Each of three large arm joints has an open rear end that this cover shuts against welding dust, so 900 are needed a year. With the housing's rear face as datum, the opening has a seat 71.4 mm across down to 3.3 mm, whose first 1.2 mm flares to 72.3 mm, and a 70 mm bore below; an O-ring of 69 x 1.5 mm seals there. A separate ring 3 mm high, with a 72 mm opening above a recess 76.2 mm across and 1.4 mm deep, holds the cover down. A circuit board 58 mm across lies 6.3 mm inside, with parts up to 5.2 mm tall. The arm's leads cross it from its middle to one edge, with 1.5 mm free between them and the board; the topmost, a 3 mm control cable, stands 0.55 mm out of the rear face. A hand that drags the arm may press on the cover with 150 N.

Nine hundred a year pays for a simple mould, and ABS gives a finished white surface without paint. The mould opens straight along the axis; the skirt's inside and the crown have slight draft.

The cover is a 2 mm disc whose top ends flush with the holding ring. Its inner face lies 1 mm outside the housing's rear face, which leaves 2.1 mm over the tallest parts but only 0.45 mm over the control cable. If its edge gave no help, 150 N spread by a palm would stress it to about 15 MPa and, with ABS at 2200 MPa, bow it by 2.2 mm; a rigid edge would cut the bow to 0.55 mm. Skirt and lip come nearer to the rigid edge, so the bow is estimated at 1 mm. The parts stay clear, but the cover touches the cable and pushes it some 0.6 mm into the 1.5 mm that is free below the leads.

A skirt 69 mm across and 4.5 mm long carries the O-ring. The gap to the seat is 1.2 mm, so the 1.5 mm cord is squeezed by 20%. The skirt's tip has a 20° nose that enters the ring without scraping it. A shoulder 70.8 mm across keeps the ring below the flare, where it would lose its squeeze. The 76 x 1.4 mm lip fits under the holding ring.

CAD program (CadQuery, mm):

```python
"""Large cap. Z points out of the housing's rear face."""

import math
import cadquery as cq

REAR_RING_WIDTH = 10
RIM = 3
RIM_WIDTH = 9
CAP_WALL, CAP_LIP, CAP_SHOULDER = 2, 1.4, 0.9  # the shoulder keeps the O-ring behind its lead-in
CAP_SEAL_DEPTH = 2.1  # width of the groove for the O-ring round the cap's spigot
CAP_LEAD = 1.2
CAP_LEAD_ANGLE = 20
CAP_FLARE = CAP_LEAD * math.tan(math.radians(CAP_LEAD_ANGLE))
CAP_SEAT = CAP_LEAD + CAP_SEAL_DEPTH
CAP_SPIGOT = CAP_SEAT + CAP_LEAD

r = 45  # outside radius
rear_bore = 2 * (r - REAR_RING_WIDTH)
cap_spigot = rear_bore - 1


def half(points):
    """The half section (r, z) of a round piece."""
    corners = [p[:2] for p in points]
    sketch = cq.Sketch().polygon(corners + corners[:1])
    for u, v, radius in (p for p in points if len(p) > 2):
        sketch = sketch.reset().vertices(cq.selectors.NearestToPointSelector((u, v, 0))).fillet(radius)
    return sketch.reset()


lip, crown, spigot = r - RIM_WIDTH + 2, r - RIM_WIDTH - 0.15, cap_spigot / 2
rib, shoulder = spigot - 0.6 * CAP_WALL, spigot + CAP_SHOULDER
cap_profile = [
    (0, RIM - CAP_WALL),
    (rib, RIM - CAP_WALL, 0.6),
    (rib + 0.1, -CAP_SPIGOT),
    (spigot - CAP_FLARE, -CAP_SPIGOT),
    (spigot, -CAP_SEAT),
    (spigot, -CAP_LEAD, 0.4),
    (shoulder, -CAP_LEAD),
    (shoulder, 0, 0.4),
    (lip, 0),
    (lip, CAP_LIP, 0.4),
    (crown, CAP_LIP, 0.4),
    (crown - 0.1, RIM),
    (0, RIM),
]

cap = cq.Workplane("XZ").placeSketch(half(cap_profile)).revolve(360, (0, 0, 0), (0, 1, 0))

result = cap
```
